Design the carrier that holds a ceramic ferrule in a fibre plug and lets it retreat against a spring. Taking its front face as zero, the 2.499 mm ferrule ends 2.1 mm inside it. A PTFE liner, 1.4 across with a 1.1 bore, follows from there and must still pass a 0.9 mm buffered fibre. The carrier slides in a square pocket, 3.76 wide at zero, with 0.15 corner radii and 0.5 degree of draft opening rearward. When 0.4 mm back it may roll no more than 1.3 degrees. The spring, 3.5 outside and 2.5 inside, bears at 2.7 with 8 to 14 N. A flat stop face with a 1.8 hole stands at 10.2, and travel must end after 2.0 mm. The plugs are used indoors, and 100,000 are made a year.

Roll sets the shape: a square head, 3.7 across with 0.25 corner radii, leaves flats of 3.2. Play 0.4 mm back is 0.07, so it turns 0.07 / 3.2, or 1.3 degrees. The head is 2.7 long and its rear shoulder carries the spring.

A 2.3 stem runs inside the spring and ends at 8.2, so it meets the stop face after exactly 2.0 mm, before the spring has to act as the stop.

The ferrule's seat is 2.485, which is 0.014 tight, and 2.1 deep. Behind it a 1.35 bore grips the liner by 0.05 and closes it to about 1.04, still clear of the buffer.

Small, square and stepped, the part suits metal injection moulding in stainless steel 304 on two core pins. Sintering alone won't hold the press fit, so the seat is reamed afterwards, with the stem to hold it by. A 0.2 chamfer leads the head into its pocket.

CAD program (CadQuery, mm):

```python
"""SC hub."""

import cadquery as cq

EDGE = 0.2
FINE_EDGE = 0.1
SC_FERRULE_L = 10.5
SEAT_D = 2.485  # reamed press fit for a ferrule
SC_FRONT = 2.1  # behind the ferrule's tip
CATCH_Z = 5.3
WALL_T = 1.0
POCKET_Z = CATCH_Z + WALL_T
HUB_AF, HUB_R, HUB_HEAD_L, STEM_D, FERRULE_TRAVEL = 3.7, 0.25, 2.7, 2.3, 2.0  # the square head holds the mated face within 1.3 degrees
SC_SPRING = dict(wire=0.5, outer=3.5, active_coils=7, free_length=10.3, fitted_length=7.5)  # 9 N mated
HUB_BORE = 1.35
HUB_L = HUB_HEAD_L + SC_SPRING["fitted_length"] - FERRULE_TRAVEL
HUB_AT = SC_FRONT + POCKET_Z

hub = (
    cq.Workplane("XY")
    .box(HUB_AF, HUB_AF, HUB_HEAD_L, centered=(True, True, False))
    .edges("|Z")
    .fillet(HUB_R)
    .faces("<Z")
    .edges()
    .chamfer(EDGE)
    .faces(">Z")
    .workplane()
    .circle(STEM_D / 2)
    .extrude(HUB_L - HUB_HEAD_L)
    .faces(">Z")
    .edges()
    .chamfer(FINE_EDGE)
    .faces("<Z")
    .workplane()
    .cboreHole(HUB_BORE, SEAT_D, SC_FERRULE_L - HUB_AT)
)

result = hub
```
